This part is the back and lower sides of a wall-hung resistor unit, and the back of its hot air duct. Heights are from the wall, lengths from the unit's middle.

- Two end plates have their outer faces at ±122.5 mm. Each is 92.4 mm wide over its side flanges; its 86.4 mm wide web runs down to the wall.
- M4 threads in the end plates' flanges: at ±113 mm, heights 25 and 85 mm, both sides.
- M4 threads in the inner shelf's flanges: at ±82 mm, height 85 mm, both sides.
- The earth wire ends on the shelf, which is galvanised. The body must be earthed through the shelf's screws, whose plain washers are 10 mm across.
- A cover's lower edges lie at height 92 mm.
- A resistor 38 mm across lies lengthwise, its axis at height 38 mm. Bare live ears reach 37 mm sideways from it; keep 8 mm clear.
- Width over screw heads, which stand 4.4 mm proud, is at most 120 mm.
- Indoor air to 50 °C. The shelf is lowered in from the front.
- 2,000 a year.

The shelf goes in from the front and both ends are closed by other parts, so a plain U does the job: DC01 sheet, 1.5 mm, laser cut, bent twice and powder coated. A laser needs no tooling for the few round holes and two notches.

The U is 96 mm wide outside and 93 mm inside. This leaves 0.6 mm of play over the end plates for paint and bend scatter, and 9.5 mm from the live ears to the side. Its back stands 6 mm off the wall, so air separates the warm sheet from it, and 11.5 mm behind the resistor. The sides end at 91 mm, 1 mm short of the cover.

The twelve side holes are 5 mm for M4 screws, which gives 0.5 mm each way for the bends. At each end the back has a notch 88.4 mm wide and 2.5 mm deep, where the end plate passes down to the wall with 1 mm clear. The upper corners are rounded to 1.5 mm.

Powder under all the screws' washers would leave the body not surely earthed, and a live lead or ear that came loose could make the sides live. So a round of 12 mm about one of the four shelf screw holes, no matter which, is masked from the powder on the outside. There the washer bears on bare steel, and the screw joins the body to the shelf's thread. The screw can sit 0.5 mm off the hole's centre, so the 10 mm washer needs a round of 11 mm; 12 mm is the most that fits, since the centre lies 6 mm below the side's upper edge. The narrow bare ring left round the washer can rust a little in indoor air.

CAD program (OpenSCAD, mm):

```openscad
// Body.

$fn = 96;
eps = 0.01;

T = 1.5; // the end plates and the shelf are of the same gauge
BEND_R = 1.5;
CORNER = BEND_R + T;
WIDTH = 96;
LENGTH = 245;
BODY_PLAY = 0.6;
INSIDE = WIDTH - 2 * T - BODY_PLAY; // over the flanges of end plates and shelf
BACK_Z = 6;
SEAM_Z = 91;
SEAM_GAP = 1;
WALL_R = 1.5;
SIDE_HOLE = 5; // takes up the scatter of the bends
SIDE_SCREW_Y = 113;
SHELF_SCREW_Y = 82;
LOW_SCREW_Z = 25;
HIGH_SCREW_Z = 85;
END_SCREWS = [for (s = [-1, 1], z = [LOW_SCREW_Z, HIGH_SCREW_Z]) [s * SIDE_SCREW_Y, z]];
SHELF_SCREWS = [for (s = [-1, 1]) [s * SHELF_SCREW_Y, HIGH_SCREW_Z]]; // one hole has a bare 12 mm seat outside, to earth the body
PLATE_W = INSIDE - 2 * CORNER;

// A rectangle standing on the x axis, its two lower corners rounded.
module round_bottom(width, height, r) {
    hull() {
        for (s = [-1, 1])
            translate([s * (width / 2 - r), r])
                circle(r);
        translate([-width / 2, r])
            square([width, height - r]);
    }
}

// A U of these outside sizes, its back on the x axis.
module channel(width, height) {
    difference() {
        round_bottom(width, height, CORNER);
        translate([0, T])
            round_bottom(width - 2 * T, height, BEND_R);
    }
}

// The walls seen from the side, with rounded upper corners and screw holes.
module side_outline() {
    difference() {
        translate([0, SEAM_Z])
            mirror([0, 1])
                round_bottom(LENGTH, SEAM_Z - BACK_Z + eps, WALL_R);
        for (p = concat(END_SCREWS, SHELF_SCREWS))
            translate(p)
                circle(d = SIDE_HOLE);
    }
}

// The end plates pass the body's back here, on their way down to the feet.
module back_notches() {
    for (s = [-1, 1])
        translate([0, s * LENGTH / 2])
            offset(r = T / 2)
                square([PLATE_W + 2 * SEAM_GAP - T, 2 * (T + SEAM_GAP) - T], center = true);
}

module body() {
    difference() {
        intersection() {
            translate([0, 0, BACK_Z])
                rotate([90, 0, 0])
                    linear_extrude(LENGTH + 2 * eps, center = true)
                        channel(WIDTH, SEAM_Z - BACK_Z + eps);
            rotate([90, 0, 90])
                linear_extrude(WIDTH + 2 * eps, center = true)
                    side_outline();
        }
        translate([0, 0, BACK_Z - eps])
            linear_extrude(T + 2 * eps)
                back_notches();
    }
}

body();
```
